The middle housing of a servo motor holds the stator and joins the front flange to the rear bracket. Positions run rearward from the front joint face, z = 0.

- Flange and bracket: recesses of 124.02 mm, 5.8 deep, at z = 0 and z = 35.5. M5 screws on radius 68, at 30° and every 90°, reach 12.9 mm in from the front and 11.1 from the rear.
- Stator: steel ring 120 mm outside, 23 long, front end at z = 10.5, fitted from the rear. Each tooth's back has a keyway 4.05 wide, one of them at the top. Its end insulation reaches radius 57.8.
- Torque 7.2 N m, also with the stator above 100 °C.
- Stator's seat true to the fits in both recesses within 0.02.
- Outline inside 130 mm square; M8 screws with 13 mm heads pass at x = y = ±51.3.
- Both joints tight to IP67 against coolant.
- Quantity: 50,000 a year.

The frame is an open ring, die-cast in A380, so that its bore and both spigots can be cut in one holding; that gives the 0.02 mm. The spigots get a last cut once the stator is in. It too must take both in one holding, with the frame trued on the bore that is left bare ahead of the stator and behind it, or the 0.02 mm is lost.

The bore is 119.9 mm, which shrinks on the stator with up to 0.1 mm. The plain wall then sees about 0.1/120 × 71 GPa = 59 MPa. Aluminium outgrows steel, and the grip fades between about 75 and 105 °C. A hole for a 4 mm pin at the top therefore lets the stator's keyway carry the torque, 120 N at 60 mm. At the hole's edge the shrink stress is about three times as high, 3 × 59 = 177 MPa. That is over A380's yield of some 160 MPa, and the pin's own grip of 0.02 mm stretches the edge by a further 0.02/4 = 0.5 %. So the edge gives, but it does not crack: with the shrink's 3 × 0.1/120 = 0.25 % it is stretched by about 0.75 %, and A380 breaks at some 3 %. The hole also opens into the motor, and a dry press fit is no sure seal against coolant, so the pin is pressed in with anaerobic sealant, of a grade that holds at 150 °C because the stator gets hotter than 100 °C. A ledge of 118.5 mm bore stops the ring and still clears the insulation.

Each spigot is 124 mm and 5.5 long, with a groove for a 1.2 mm O-ring. The groove leaves 1.15 mm of wall at the rear; the 1.15 mm deep groove of a 1.5 mm cord would leave 0.9. The M5 holes run right through and are tapped 14.5 deep from each end. Corners without a screw are cored out to keep the walls even.

CAD program (CadQuery, mm):

```python
"""Frame."""

from math import cos, radians, sin
import cadquery as cq

LOBE, SCOOP_R, EDGE_R = 43, 12, 2  # the corners are scooped out for M8 cap screws on DIN 7980 washers
TIE_R, TIE_ANGLE = 68, 30  # M5 screws into both ends of the frame, in every second one of the outline's eight corners
STOCK = 0.6  # on cast faces that are machined
SPIGOT_D = 124
SPIGOT_L = 5.5
SPIGOT_GLAND = 0.9
SPIGOT_GROOVE_W = 1.6
GROOVE_LAND = 1.4
LEAD_IN = 0.5
CORE_WALL = 2.4
PIN_R, PIN_OFF, PIN_D = 65.8, 6, 4  # cored holes, so many degrees beside each screw
TAP_PITCH = {2.5: 0.45, 3: 0.5, 4: 0.7, 5: 0.8}
CORNER_D = 165
FRAME_AT, FRAME_L = 17.5, 35.5
FRAME_HALF, FRAME_DRAFT = 64.9, 0.85
TOP_GROOVES, TOP_GROOVE_W = (16, 22, 28), 3
SIDE_GROOVE, SIDE_GROOVE_W, GROOVE_DEPTH = 26, 7.6, 2.4
FRAME_POCKET = 31.5
FRAME_LEDGE_D = 118.5  # the stator stops on this ledge
STATOR_PIN_D = 4
STATOR_PIN_L = 6
STATOR_PIN_AT = 45
DOWEL_GRIP = 0.02
TIE_THREAD, RELIEF_W, RELIEF_DEPTH = 14.5, 1.1, 0.2
STACK_AT = 28
STATOR_D = 120
STATOR_GRIP = 0.1


def polar(r, degrees):
    return r * cos(radians(degrees)), r * sin(radians(degrees))


def ring_of(r, count, first=0):
    return [polar(r, first + k * 360 / count) for k in range(count)]


TIE_HOLES = ring_of(TIE_R, 4, TIE_ANGLE)
PIN_HOLES = ring_of(PIN_R, 4, TIE_ANGLE + PIN_OFF)


def turned(points):
    """A solid of revolution about the Z axis, from the (r, z) points of half its section."""
    return cq.Workplane("XZ").polyline(points).close().revolve(360, (0, 0, 0), (0, 1, 0))


def groove(r, to_r, z, width):
    """A turned groove."""
    return turned([(r, z), (to_r, z), (to_r, z + width), (r, z + width)])


def body_outline(half, lobe):
    """The housing's section: a square with scooped corners."""
    points = [
        (half, -lobe), (half, lobe), (lobe, lobe),
        (lobe, half), (-lobe, half), (-lobe, lobe),
        (-half, lobe), (-half, -lobe), (-lobe, -lobe),
        (-lobe, -half), (lobe, -half), (lobe, -lobe),
    ]
    scoops = cq.selectors.BoxSelector((-lobe - 1, -lobe - 1, -1), (lobe + 1, lobe + 1, 1))
    return (
        cq.Sketch()
        .face(cq.Wire.makePolygon([cq.Vector(*p) for p in points], close=True))
        .vertices(scoops)
        .fillet(SCOOP_R)
        .reset()
        .vertices(">X or <X or >Y or <Y")
        .fillet(EDGE_R)
        .reset()
    )


def corner_pocket(start, corner=1.3):
    """The pocket between the spigot and the outline, in a corner without a screw, from the distance start off the side's middle outward"""
    side, end = FRAME_HALF - 0.5 - CORE_WALL, CORE_WALL - LOBE + 0.5
    points = [(LOBE, end), (side, end), (side, -start), (LOBE, -start)]
    return (
        cq.Sketch()
        .face(cq.Wire.makePolygon([cq.Vector(*p) for p in points], close=True))
        .circle(SPIGOT_D / 2 + CORE_WALL - 0.4, mode="s")
        .reset()
        .vertices()
        .fillet(corner)
        .reset()
    )


FRAME_BORE_D, FRAME_LEDGE = STATOR_D - STATOR_GRIP, STACK_AT - FRAME_AT
FRAME_BORE = [(FRAME_BORE_D / 2 + 0.3, FRAME_L + SPIGOT_L), (FRAME_BORE_D / 2, FRAME_L + SPIGOT_L - 1), (FRAME_BORE_D / 2, FRAME_LEDGE),
              (FRAME_LEDGE_D / 2, FRAME_LEDGE), (FRAME_LEDGE_D / 2, -SPIGOT_L)]
SPIGOT_GROOVES = (-GROOVE_LAND - SPIGOT_GROOVE_W, FRAME_L + GROOVE_LAND)
PIN_FACE = cq.Plane(origin=(0, FRAME_HALF, STATOR_PIN_AT - FRAME_AT), xDir=(-1, 0, 0), normal=(0, 1, 0))


def spigot(z, way):
    """One end of the frame, from the spigot's tip out to the rim of the joint face at z."""
    return [(SPIGOT_D / 2 - 0.3, z + way * SPIGOT_L), (SPIGOT_D / 2, z + way * (SPIGOT_L - 0.3)), (SPIGOT_D / 2, z), (CORNER_D / 2 - 3, z)]


def frame_casting():
    back, length = FRAME_L + STOCK, FRAME_L + 2 * STOCK
    rear = cq.Workplane("XY", origin=(0, 0, back))
    front = cq.Workplane("XY", origin=(0, 0, -STOCK))

    top_grooves = (
        cq.Sketch()
        .push([(i * x, j * FRAME_HALF) for x in TOP_GROOVES for i in (-1, 1) for j in (-1, 1)])
        .rect(TOP_GROOVE_W - 0.6, 2 * GROOVE_DEPTH - 0.6)
        .reset()
        .vertices()
        .fillet(0.8)
        .reset()
    )
    side_grooves = (
        cq.Sketch()
        .rarray(2 * FRAME_HALF, 2 * SIDE_GROOVE, 2, 2)
        .rect(2 * GROOVE_DEPTH, SIDE_GROOVE_W)
        .reset()
        .vertices()
        .fillet(0.8)
        .reset()
    )
    casting = rear.placeSketch(body_outline(FRAME_HALF, LOBE)).extrude(-length, taper=FRAME_DRAFT)
    for grooves in (top_grooves, side_grooves):
        casting = casting.cut(rear.placeSketch(grooves).extrude(-length, combine=False, taper=-FRAME_DRAFT))

    # Spigots and cored holes
    casting = casting.union(
        cq.Workplane("XY", origin=(0, 0, -SPIGOT_L - STOCK))
        .circle(SPIGOT_D / 2 + STOCK / 2)
        .extrude(length + 2 * SPIGOT_L)
    )
    pocket = corner_pocket(FRAME_POCKET)
    for half in (
        front.placeSketch(pocket).extrude(length / 2, combine=False, taper=2.3),
        rear.placeSketch(pocket).extrude(-length / 2, combine=False, taper=2.3),
    ):
        for quarter in range(4):
            casting = casting.cut(half.rotate((0, 0, 0), (0, 0, 1), 90 * quarter))
    core = turned([(0, -STOCK), (PIN_D / 2, -STOCK), (PIN_D / 2 - 0.65, FRAME_L / 2), (PIN_D / 2, back), (0, back)])
    for x, y in PIN_HOLES:
        casting = casting.cut(core.translate((x, y, 0)))
    return casting


frame = frame_casting().intersect(turned([*spigot(FRAME_L, 1)[::-1], *FRAME_BORE, *spigot(0, -1)]))

# Tie screws, tapped from both ends
ties = cq.Workplane("XY").pushPoints(TIE_HOLES)
rear_ties = cq.Workplane("XY", origin=(0, 0, FRAME_L)).pushPoints(TIE_HOLES)
frame = (
    frame.cut(ties.circle((5 - TAP_PITCH[5]) / 2).extrude(FRAME_L))
    .cut(cq.Workplane("XY").pushPoints(TIE_HOLES).circle(5 / 2).extrude(TIE_THREAD))
    .cut(rear_ties.circle(5 / 2).extrude(-TIE_THREAD))
)

# relief, so that the stator's edge seats
frame = frame.cut(
    cq.Workplane("XY", origin=(0, 0, FRAME_LEDGE)).circle(FRAME_BORE_D / 2 + RELIEF_DEPTH).extrude(RELIEF_W)
)
for z in SPIGOT_GROOVES:
    frame = frame.cut(groove(SPIGOT_D / 2 + 1, SPIGOT_D / 2 - SPIGOT_GLAND, z, SPIGOT_GROOVE_W))

# right through the wall, so the pin is pressed in with anaerobic sealant
frame = (
    frame.copyWorkplane(cq.Workplane(PIN_FACE))
    .pushPoints([(0, 0)])
    .cskHole(STATOR_PIN_D - DOWEL_GRIP, STATOR_PIN_D + 2 * LEAD_IN, 90, depth=STATOR_PIN_L)
)

result = frame
```
